We need the gear that rolls a crawler's camera head. It sits on the head's 20 mm spindle, inside a dry, gas-filled housing. Distances run back from the rear bearing's inner ring, which the gear must press on without touching the shield; the ring is 23.8 mm across.

A circlip closes the space at 8.5 mm. The key is 3 × 3 × 8, centred at 4.2 mm and sunk 1.8 mm in the spindle. The motor's steel pinion has 17 teeth of module 0.8, lies from 4 to 10 mm, and its axis is 24.8 mm from the spindle's. The housing's front wall reaches back to 1 mm, with a 28 mm hole round the spindle, and side walls stand 20 mm from the axis. The corners between front and side walls have a radius of 4.5 mm.

A Hall switch faces the gear at 10.5 mm, 14.3 mm off the axis, and must see one mark a turn. Peak torque is 1.4 N m at about 10 rpm. Make it for 200 crawlers a year.

The centre distance settles the teeth: 2 × 24.8 / 0.8 − 17 = 45, so the tips are 37.6 mm across and clear the side walls by 1.2 mm. The tightest spot is in the rounded corners, where the rim's front edge keeps 4.5 − √(3.3² + 2²) = 0.6 mm.

Brass C360 runs quietly against the steel pinion at this slow speed and cuts easily. The blank is turned and the teeth are hobbed. At peak, 1.4 N m / 18 mm is 78 N. On the 4.5 mm of shared face that makes about 54 MPa at the tooth root, which the brass bears.

The toothed rim is 5 mm wide and sits at the rear, 2.5 mm clear of the housing wall. The hub in front of it is 26.5 mm across, to leave about 1.8 mm over the keyway. Its end face narrows to 23.5 mm over the first half millimetre, so that it touches the inner ring only.

A pocket in the rear face, 3.1 mm across and 2 mm deep, takes a small magnet as the mark, 2 mm from the switch.

The part in FreeCAD (millimetres):

```python
"""Pan gear. z runs back along the spindle from the housing's front face, so the brief's datum, the rear bearing's inner ring, lies at z = 30.5."""

import math
import FreeCAD as App
import Part
from FreeCAD import Vector

BACKLASH = {0.8: 0.05, 1: 0.08, 1.5: 0.08}  # comes off each tooth, by module
PAN_BEARING = (20, 32, 7)  # 6804
PAN_BEARING_AT = (5, 23.5)
FINE_MODULE = 0.8
PAN_TEETH = 45
FINE_W = 5
PAN_GEAR_AT, PAN_HUB_D = (PAN_BEARING_AT[1] + PAN_BEARING[2], 39), 26.5
PAN_HUB_FACE_D, PAN_HUB_RELIEF = 23.5, 0.5  # the hub bears on the inner ring only, and falls away from the bearing's shield
PAN_KEY_W = 3
PAN_KEY_HUB = 1.4
INDEX_R = 14.3
INDEX_ANGLE = 128
MAGNET_D = 3
MAGNET_T = 2


def polar(radius, angle, z=0):
    return Vector(radius * math.cos(math.radians(angle)), radius * math.sin(math.radians(angle)), z)


def half_tooth(module, teeth, radius):
    """Half the angle that an involute tooth of 20 degrees spans at a radius."""
    involute = lambda angle: math.tan(angle) - angle
    base = module * teeth / 2 * math.cos(math.radians(20))
    return math.degrees((math.pi * module / 2 - BACKLASH[module]) / (module * teeth) + involute(math.radians(20)) - involute(math.acos(min(base / radius, 1))))


def toothed(module, teeth, z):
    """The gear's flat outline at a height, with each flank an arc from root to tip."""
    pitch = module * teeth / 2
    root, tip = pitch - 1.25 * module, pitch + module
    step = 360 / teeth
    at_root, at_pitch, at_tip = [half_tooth(module, teeth, radius) for radius in (root, pitch, tip)]
    edges = []
    for i in range(teeth):
        mid = i * step
        low, high = polar(root, mid - at_root, z), polar(root, mid + at_root, z)
        tip_low, tip_high = polar(tip, mid - at_tip, z), polar(tip, mid + at_tip, z)
        following = polar(root, (i + 1) % teeth * step - at_root, z)
        edges += [
            Part.Arc(low, polar(pitch, mid - at_pitch, z), tip_low).toShape(),
            Part.Arc(tip_low, polar(tip, mid, z), tip_high).toShape(),
            Part.Arc(tip_high, polar(pitch, mid + at_pitch, z), high).toShape(),
            Part.Arc(high, polar(root, mid + step / 2, z), following).toShape(),
        ]
    return Part.Face(Part.Wire(edges))


start, end = PAN_GEAR_AT
bore = (PAN_BEARING[0] + 0.02) / 2
bevel = 0.3

# Toothed rim and hub
gear = toothed(FINE_MODULE, PAN_TEETH, end - FINE_W).extrude(Vector(0, 0, FINE_W))
relief = Part.makeCone(PAN_HUB_FACE_D / 2, PAN_HUB_D / 2, PAN_HUB_RELIEF, Vector(0, 0, start))
hub = Part.makeCylinder(PAN_HUB_D / 2, end - FINE_W - start - PAN_HUB_RELIEF, Vector(0, 0, start + PAN_HUB_RELIEF))
gear = gear.fuse(hub).fuse(relief).removeSplitter()

# Bore with its lead-in
gear = gear.cut(Part.makeCylinder(bore, end - start + 2, Vector(0, 0, start - 1)))
gear = gear.cut(Part.makeCone(bore + bevel, bore, bevel, Vector(0, 0, start)))

# Keyway
gear = gear.cut(Part.makeBox(PAN_BEARING[0] / 2 + PAN_KEY_HUB, PAN_KEY_W, end - start + 2, Vector(0, -PAN_KEY_W / 2, start - 1)))

# Index magnet's pocket
MAGNET_SPOT = polar(INDEX_R, INDEX_ANGLE - 90, end - MAGNET_T)
gear = gear.cut(Part.makeCylinder((MAGNET_D + 0.1) / 2, MAGNET_T + 1, MAGNET_SPOT))

result = gear.removeSplitter()
Part.show(result)
```
